- Design the end journal for the web rolls in a chiller's air-filter cassette. Three roll ends need one; the fourth has a gear.
- Each roll is wound on an aluminium tube of 20 mm outside diameter. Its end is reamed to 16.2 mm, 15 mm deep.
- Measured outward from the tube's end, the cassette's ABS wall begins at 1.1 mm and ends at 4.1 mm. It has a 17.4 mm hole in line with the tube.
- The tube is already between the walls when the journal is fitted, so the journal must enter from outside, through that hole.
- It must stay in the tube without a further part, and keep the roll from wandering sideways.
- A jammed web pulls with 93 N, shared by two journals.
- It turns for a few seconds a month, dry and in dusty air.
- Make 6,000 a year.

This is one acetal moulding, because acetal runs dry on the ABS wall. The journal is 17 mm in diameter, about 0.4 mm smaller than its hole. The load is 93 / 2 = 47 N on 17 x 3 mm, or 0.9 MPa.

The inner end is 16.5 mm across and goes into a 16.2 mm seat. Eighteen flutes, 0.35 mm deep at the shoulder, leave narrow ribs, so only these are squeezed and the plug can be pushed in without splitting. The end tapers to 15.8 mm and finds the seat by itself. The journal's shoulder stops on the tube's end.

A head of 23 x 2 mm stays outside the wall, with 0.9 mm of play, and limits the roll's sideways travel.

The plug is hollow, with a bore of 11.8 mm that narrows to 11.2 mm. That keeps the walls between about 2 and 2.7 mm, so they cool evenly, and gives the core pin its draft. The journal and the tip of the fluted end narrow the same way, which frees them from the mould.

The part in build123d (millimetres):

```python
"""Spindle plug. z = 0 is the head's inner face; the tube's end is at z = 5, and z runs into the tube."""

from build123d import *

CUT = Mode.SUBTRACT
LOW = (Align.CENTER, Align.CENTER, Align.MIN)
JOURNAL = 17
JOURNAL_L = 5
STUB_L = 14
STUB_SEAT = 16.2
STUB_PRESS = 0.3


def turned(*profile, mode=Mode.ADD):
    """A profile of (radius, z), revolved about z."""
    revolve(Face(Wire.make_polygon([(r, 0, z) for r, z in profile])), Axis.Z, mode=mode)


def stub(head_d, head_t):
    """A hollow journal whose fluted end presses into the spindle."""
    r, end = (STUB_SEAT + STUB_PRESS) / 2, JOURNAL_L + STUB_L
    turned((5.9, -head_t), (head_d / 2, -head_t), (head_d / 2, 0), (JOURNAL / 2, 0), (JOURNAL / 2 - 0.06, JOURNAL_L), (r, JOURNAL_L), (r, JOURNAL_L + 6), (r - 0.35, end), (5.6, end))
    with Locations((0, 0, JOURNAL_L)), PolarLocations(r + 1.2, 18):
        Cone(1.55, 1.75, STUB_L, align=LOW, mode=CUT)


with BuildPart() as plug:
    stub(23, 2)

result = plug.part
```
